The first gear of an RC servo sits on the motor's shaft and drives a bronze wheel. The shaft is 2 mm in diameter with a knurled seat of 2.04 mm. The wheel has 78 teeth of module 0.3, thinned by 0.08 mm for backlash, a pressure angle of 20 degrees and a profile shift of -0.5; it is 2 mm wide and its axis is 13.5 mm from the shaft. The reduction must be 6.5:1. The motor runs at up to 13,200 rpm and stalls at 42 mN m. Once mounted on the motor, the gear has to pass through a 6.3 mm hole in the plate that the motor is screwed to. It runs in grease inside a closed case. Yearly need is 20,000.

A ratio of 6.5 against 78 teeth gives 12 teeth. That few would be undercut at standard proportions, so the profile is shifted by +0.4. The tip diameter becomes 4.44 mm, which passes the 6.3 mm hole.

The tooth force at stall is 42 / 1.8 = 23 N. Pre-toughened 42CrMo4 carries that without hardening after cutting, so nothing distorts and no grinding is needed. The piece is turned, reamed and hobbed.

It is 2.6 mm wide against the wheel's 2 mm, so the wheel keeps its full face if the pinion sits up to 0.3 mm off. The bore is 2.00 mm and presses on the 2.04 mm knurl. Between bore and tooth root 0.54 mm of steel remains. Both mouths of the bore have a 0.15 mm lead-in to start the press straight.

The model, in FreeCAD:

```python
"""Motor pinion."""

import math
import FreeCAD as App
import Part
from FreeCAD import Vector

PRESSURE_ANGLE, SHIFT = 20, 0.4
MODULE = {1: 0.3, 2: 0.4, 3: 0.5, 4: 0.7}  # by stage, from the motor on
PINION_THINNING = {1: 0, 2: 0.04, 3: 0.04, 4: 0.04}  # thinning of the teeth for backlash; none at stage 1, this pinion, whose wheel is thinned instead
PINION_TEETH = {1: 12, 2: 16, 3: 12, 4: 13}
PINION_W = {1: 2.6, 2: 3.9, 3: 4.4, 4: 6.4}
EDGE = 0.15  # broken edges of small turned pieces
MOTOR_SHAFT_D = 2


def polar(radius, degrees):
    return Vector(radius * math.cos(math.radians(degrees)), radius * math.sin(math.radians(degrees)), 0)


def turned(profile):
    """A round piece from the (radius, z) points of its half section, revolved about Z."""
    points = [Vector(r, 0, z) for r, z in profile]
    section = Part.Face(Part.makePolygon(points + points[:1]))
    return section.revolve(Vector(0, 0, 0), Vector(0, 0, 1), 360)


def tip_diameter(module, teeth, shift):
    return module * (teeth + 2 + 2 * shift)


def gear_outline(stage, teeth, shift, thinning):
    """Involute teeth with round roots; the first tooth points along +X."""
    module, alpha = MODULE[stage], math.radians(PRESSURE_ANGLE)
    pitch, tip = module * teeth / 2, tip_diameter(module, teeth, shift) / 2
    base, root = pitch * math.cos(alpha), tip - 2.25 * module
    foot = root + 0.25 * module
    thickness = module * (math.pi / 2 + 2 * shift * math.tan(alpha)) - thinning

    def half_angle(radius):
        roll = math.acos(min(base / radius, 1))
        return math.degrees(thickness / (2 * pitch) + math.tan(alpha) - alpha - math.tan(roll) + roll)

    radii = [foot + (tip - foot) * k / 5 for k in range(6)]
    step = 360 / teeth
    rising = Part.BSplineCurve()
    rising.interpolate([polar(r, -half_angle(r)) for r in radii])
    falling = Part.BSplineCurve()
    falling.interpolate([polar(r, half_angle(r)) for r in reversed(radii)])
    crest = Part.Arc(polar(tip, -half_angle(tip)), Vector(tip, 0, 0), polar(tip, half_angle(tip)))
    gap = Part.Arc(polar(foot, half_angle(foot)), polar(root, step / 2), polar(foot, step - half_angle(foot)))
    tooth = [curve.toShape() for curve in (rising, crest, falling, gap)]
    rim = Part.Wire([edge.rotated(Vector(0, 0, 0), Vector(0, 0, 1), k * step) for k in range(teeth) for edge in tooth])
    return Part.Face(rim)


def pinion_outline(stage):
    return gear_outline(stage, PINION_TEETH[stage], SHIFT, PINION_THINNING[stage])


def bore_profile(diameter, bottom, top, lead=EDGE):
    """A through bore with a lead-in at both mouths."""
    r = diameter / 2
    return [(0, bottom), (r + lead, bottom), (r, bottom + lead), (r, top - lead), (r + lead, top), (0, top)]


pinion = pinion_outline(1).extrude(Vector(0, 0, PINION_W[1]))
pinion = pinion.cut(turned(bore_profile(MOTOR_SHAFT_D, 0, PINION_W[1])))

result = pinion
Part.show(result)
```
